The trolley of a welding boom has a frame on two axles. This member lies along one axle and carries half of the machine's base. Sizes are from the trolley's middle, along the axle.
- Below: an axle of 25.4 mm hexagon bar, in two halves that meet at the middle, a flat facing up. They must lie in line.
- M8 screws from above enter the axle at ±69 mm, and pass through it at ±203 mm. Their heads may not stand proud.
- Above: the base, held by M10 screws at ±163 mm, 14 mm inboard of the axle's centreline.
- Two side members, 38 mm wide, join the inboard face at ±194 mm.
- Wheel flanges begin at ±224 mm. The rails are at ±250 mm.
- Worst load: 2.4 kN down, shared by both wheels.
- 200 a year.

This is a short beam with a straight axle under it. S235 flat bar, 44.45 × 31.75 mm, welds to the side members and is sawn to 426 mm, which leaves 11 mm to each wheel flange. The load bends it most at the base screws: 1.2 kN × 87 mm = 104 Nm, under 20 MPa through the M10 hole. The bar sits off centre over the axle, reaching 26.4 mm inboard, so the M10 threads have 7 mm of metal beside them. A groove 16 mm wide and 1 mm deep runs the full length underneath. The hexagon is 15.8 mm wide at that depth, so the groove's walls line up the two halves. Groove and holes are milled after the frame is welded, since welding would pull them out of line. Four counterbores sink the M8 heads below the base.

The part in CadQuery (millimetres):

```python
"""Deck cross bar. The origin lies over the axle; +Y is the deck's outer edge."""

import cadquery as cq

CLEAR = {4: 4.5, 5: 5.5, 6: 6.6, 8: 9, 10: 11}  # ISO 273 clearance holes
COUNTERBORE = {5: (9.5, 5.5), 6: (11, 6.5), 8: (14, 9)}  # diameter, depth
AXLE_Y = 122
AXLE_SEAT_W, AXLE_SEAT_DEPTH = 16, 1
AXLE_SCREW_X, HANGER_SCREW_X = 69, 203
DECK_L, DECK_W, DECK_H, CROSS_BAR_W = 426, 280, 31.75, 44.45
BASE_BOLT_X, BASE_BOLT_Y = 163, 108
ON_BASE = (True, True, False)


def pair(span):
    return -span / 2, span / 2


DECK_SCREW_X = (*pair(2 * HANGER_SCREW_X), *pair(2 * AXLE_SCREW_X))

axle_seat = cq.Workplane("XY", origin=(0, 0, -DECK_H)).box(
    DECK_L, AXLE_SEAT_W, AXLE_SEAT_DEPTH, centered=ON_BASE
)

bar = (
    cq.Workplane("XY", origin=(0, DECK_W / 2 - CROSS_BAR_W / 2 - AXLE_Y, -DECK_H))
    .box(DECK_L, CROSS_BAR_W, DECK_H, centered=ON_BASE)
    .cut(axle_seat)
    .copyWorkplane(cq.Workplane("XY"))
    .pushPoints([(x, 0) for x in DECK_SCREW_X])
    .cboreHole(CLEAR[8], *COUNTERBORE[8])
    .pushPoints([(side * BASE_BOLT_X, BASE_BOLT_Y - AXLE_Y) for side in (-1, 1)])
    .hole(10)
)

result = bar
```
